A frameless 70 W motor in a robot's wrist joint needs a case that holds its stator and front bearing in line with the reducer. Along the axis from the face of the housing's 4 mm web, which has a 32 mm bore, the 46 mm stator lies from 7 to 19, with end windings 43 across from 4.5 to 21; the bearing, 24 x 5, lies from -2 to 3, and a lid closes the case at 23. Eight M3 screws on a 52 circle come through the web and reach 8 mm in; their friction (0.15) holds the joint's 28 N m peak. Three M2.5 studs for the lid, on the same circle, reach 5 mm in from the other end, the housing leaves 59 mm across, and 600 are needed a year.

Stator, bearing and nose must share one axis, so this is a turned part, in 6061 to lead the windings' heat away.

Outside it is 58 across, 0.5 clear of the housing all round. A nose of 31.96, 3.5 long, centres it in the web and ends just short of the far side. The stator is bonded into a 46.05 bore against a narrow shoulder, and the floor lies 0.5 behind the windings. The bearing sits in a 24.02 seat in front of a lip.

Each M3 screw must pull 28 / (0.026 × 8 × 0.15) = 900 N. The wall is 6 mm thick with the 52 circle at its middle, so the thread has 1.5 mm of metal on either side. It is 9 deep for the screw's 8.

Some stud holes lie almost in line with screw holes from the other end. All are blind, and about 3 mm of metal stays between their drill points.

The part in CadQuery (millimetres):

```python
"""Small motor case. The web's face, from which the brief measures, lies at z = 40, and the lid's end at z = 63."""

import cadquery as cq

WEB_Z = 36
CASE_Z = 40
NOSE_D = 32
FRONT_BEARING_Z = 38
CORE_Z = (47, 59)
SHIELD_Z = 63
BEARING_D = 24
BEARING_SEAT = 24.02
SLIP = 0.04
BOND = 0.05
LEAD_IN = 0.5
PITCH = {2.5: 0.45, 3: 0.5}
CASE_THREADS = (9, 6.5)
gear, bolts, posts, screws, stator = 58, 52, 52, 8, 46


def blind_threads(places, d, depth):
    """Threaded holes below the places; each ends in the drill's point."""
    drill = d - PITCH[d]
    end = depth + 3 * PITCH[d]
    tool = (
        cq.Workplane("XZ")
        .polyline([
            (0, 0),
            (d / 2, 0),
            (d / 2, -depth),
            (drill / 2, -depth),
            (drill / 2, -end),
            (0, -end - 0.3 * drill),
        ])
        .close()
        .revolve(360, (0, 0, 0), (0, 1, 0))
        .val()
    )
    return places.eachpoint(lambda place: tool.moved(place), useLocalCoordinates=True)


nose, seat, floor = NOSE_D - SLIP, stator + BOND, CORE_Z[0] - 3

# A half section of (radius, z), revolved about z
part = (
    cq.Workplane("XZ")
    .polyline([
        (BEARING_D / 2 - 1.25, WEB_Z + 0.5),
        (nose / 2 - LEAD_IN, WEB_Z + 0.5),
        (nose / 2, WEB_Z + 0.5 + LEAD_IN),
        (nose / 2, CASE_Z),
        (gear / 2 - LEAD_IN, CASE_Z),
        (gear / 2, CASE_Z + LEAD_IN),
        (gear / 2, SHIELD_Z - LEAD_IN),
        (gear / 2 - LEAD_IN, SHIELD_Z),
        (seat / 2 + LEAD_IN, SHIELD_Z),
        (seat / 2, SHIELD_Z - LEAD_IN),
        (seat / 2, CORE_Z[0]),
        (stator / 2 - 1, CORE_Z[0]),
        (stator / 2 - 1, floor),
        (BEARING_SEAT / 2 + LEAD_IN, floor),
        (BEARING_SEAT / 2, floor - LEAD_IN),
        (BEARING_SEAT / 2, FRONT_BEARING_Z),
        (BEARING_D / 2 - 1.25, FRONT_BEARING_Z),
    ])
    .close()
    .revolve(360, (0, 0, 0), (0, 1, 0))
)

# A ring of screws that go in from the output side
ring = cq.Workplane(cq.Plane((0, 0, CASE_Z), (1, 0, 0), (0, 0, -1))).polarArray(bolts / 2, 180 / screws, 360, screws)
part = part.cut(blind_threads(ring, 3, CASE_THREADS[0]))

post_ring = cq.Workplane("XY", origin=(0, 0, SHIELD_Z)).polarArray(posts / 2, 60, 360, 3)
part = part.cut(blind_threads(post_ring, 2.5, CASE_THREADS[1]))

result = part
```
